Three fixed contacts per disconnector, 9,000 a year. Each stands on a 5 mm copper terminal, and two copper blades close over it from the front, carrying 630 A together.

Measure forward from the terminal's front face and up or down from the centre of its slot. The upright slot is 39.3 x 5.2 mm; behind the terminal 2 mm is free.

The blades are 36 mm wide, centred 42 mm forward, and end 8 mm up. They hinge 92 mm down. Open, they stand 4 mm apart; closed, they need to be held 5 mm apart. Clips squeeze them with an estimated 90 N each, 1 and 17 mm down.

Steel carriers travel between the blades. When closed, their edges lie 60 mm forward and about 25 mm down.

A short circuit pushes the tongue sideways with 350 N at the blades. It works greased at -60 to +40 °C, 3,000 times.

The blades have to find the tongue by themselves, and a short circuit must not bend it. Both faces are ground back at 10 degrees over the last 8.5 mm, so the front edge is 2 mm thick and enters the 4 mm gap with 1 mm either side.

The blank is stamped from 5 mm copper. Its 39 mm tenon carries 630 / (39 x 5) = 3.2 A/mm². The sideways push gives 350 x 42 / (39 x 5² / 6) = 90 MPa there. Hard copper stands that, annealed copper would bend, so the joint is soft-soldered and never brazed. Before soldering, six lugs are chiselled down onto the terminal and the tenon is spread behind it. Tin covers both.

The tongue reaches 59 mm forward, 1 mm short of the carriers. Its lower edge rises by 6 mm towards the front; a level edge would all but touch them. The upper edge slopes down to the blades' tips, since no blade reaches higher.

CAD program (CadQuery, mm):

```python
"""Contact tongue."""

from math import radians, tan
import cadquery as cq

SIDES = (-1, 1)
TERMINAL_T = 5
TONGUE_T = 5
TONGUE_ROOT = 50
TONGUE_H = 59
TENON, TENON_HEAD = 39, 1
STAKE_L, STAKE_W, STAKE_H, STAKE_PITCH = 9, 3, 0.7, 18
BEVEL, BEVEL_ANGLE = 1.5, 10


def both_ends(half):
    """An outline that is symmetric about the x axis, from its upper half."""
    return half + [(x, -y, r) for x, y, r in reversed(half)]


ROOT = both_ends([(0, TONGUE_ROOT / 2, 0.5), (0, TENON / 2, 0.3), (-TERMINAL_T - TENON_HEAD - 0.3, TENON / 2, 1)])
CONTACT_TONGUE = ROOT + [(26, -TONGUE_ROOT / 2, 10), (TONGUE_H, -19, 1), (TONGUE_H, 8, 1), (9, TONGUE_ROOT / 2, 3)]


def outline(corners):
    points = [(x, y) for x, y, _ in corners]
    sketch = cq.Sketch().polygon(points + points[:1])
    for x, y, radius in corners:
        sketch = sketch.reset().vertices(cq.selectors.NearestToPointSelector((x, y, 0))).fillet(radius)
    return sketch.reset()


def contact_tongue_blank():
    tongue = cq.Workplane("XY").placeSketch(outline(CONTACT_TONGUE)).extrude(TONGUE_T)
    heel = TONGUE_H - BEVEL / tan(radians(BEVEL_ANGLE))
    bevels = (  # lead-in for the blades
        cq.Workplane("XZ")
        .polyline([(heel, 0), (TONGUE_H, 0), (TONGUE_H, BEVEL)])
        .close()
        .polyline([(heel, TONGUE_T), (TONGUE_H, TONGUE_T - BEVEL), (TONGUE_H, TONGUE_T)])
        .close()
        .extrude(TONGUE_ROOT, both=True)
    )
    return tongue.cut(bevels)


blank = contact_tongue_blank()

stake_ys = [n * STAKE_PITCH for n in (-1, 0, 1)]
stakes = (
    cq.Workplane("XY")
    .pushPoints([(STAKE_H / 2, y, TONGUE_T / 2) for y in stake_ys])
    .box(STAKE_H, STAKE_L, TONGUE_T + 2 * STAKE_W)
)
grooves = (
    cq.Workplane("XY")
    .pushPoints([(STAKE_H + STAKE_W / 2, y, TONGUE_T / 2 + s * TONGUE_T / 2) for y in stake_ys for s in SIDES])
    .box(STAKE_W, STAKE_L, 2 * STAKE_H)
)
head = cq.Workplane("XY", origin=(-TERMINAL_T - TENON_HEAD / 2, 0, TONGUE_T / 2)).box(
    TENON_HEAD, TENON - 2, TONGUE_T + 1.5
)
beyond_head = (
    cq.Workplane("YZ", origin=(-TERMINAL_T - TENON_HEAD, 0, 0)).rect(TONGUE_ROOT, TONGUE_ROOT).extrude(-TENON_HEAD)
)

result = blank.union(stakes).cut(grooves).union(head).cut(beyond_head)
```
